- Job: keep the front rail beam of a press brake backgauge from sagging when both gauge towers stand at its middle.
- The beam is a steel tube, 100 mm wide, 120 mm high, 5 mm wall. Its flat underside is the datum.
- It is held up near its ends, 2,358 mm apart.
- Two end plates, 20 mm thick, lie against the same underside. Their inner edges are 1,157 mm each side of the middle.
- Free height below the datum: 90 mm.
- Load: 2.7 kN down at mid-span, moving along the beam. Sag should stay under 0.4 mm.
- Dry workshop with oil mist; the frame is welded and painted.
- 120 a year.

The beam alone has I = 4.2 × 10⁶ mm⁴ and sags 2,700 × 2,358³ / (48 E I) = 0.84 mm, twice the aim. Material far below its neutral axis helps most, so I use most of the 90 mm: a square tube 80 × 80 × 3 mm, welded along the underside. The two centres are then 100 mm apart, and the joined section has 11.3 × 10⁶ mm⁴. Sag falls to 0.3 mm.

A flat bar on edge would also add depth, but a tube is stiffer sideways and stands square on the beam by itself. S235 is enough, since stiffness decides and all steels share it.

The length is 2,270 mm, which leaves 22 mm to each end plate for the welder. The piece is sawn from stock tube and needs no holes. Its ends stay open, so no air is trapped during welding; they are deburred by hand.

CAD program (CadQuery, mm):

```python
"""Stiffener, along x and centred on the origin. The beam's underside, the brief's datum, lies on its top face at z = 40."""

import cadquery as cq

CROSS = 80
CROSS_WALL = 3
STIFFENER_L = 2270


def tube_section(width, height, wall):
    outer = cq.Sketch().rect(width, height).vertices().fillet(2 * wall).reset()
    inner = cq.Sketch().rect(width - 2 * wall, height - 2 * wall).vertices().fillet(wall).reset()
    return outer.face(inner, mode="s")


result = (
    cq.Workplane("YZ")
    .placeSketch(tube_section(CROSS, CROSS, CROSS_WALL))
    .extrude(STIFFENER_L / 2, both=True)  # its open ends are deburred by hand
)
```
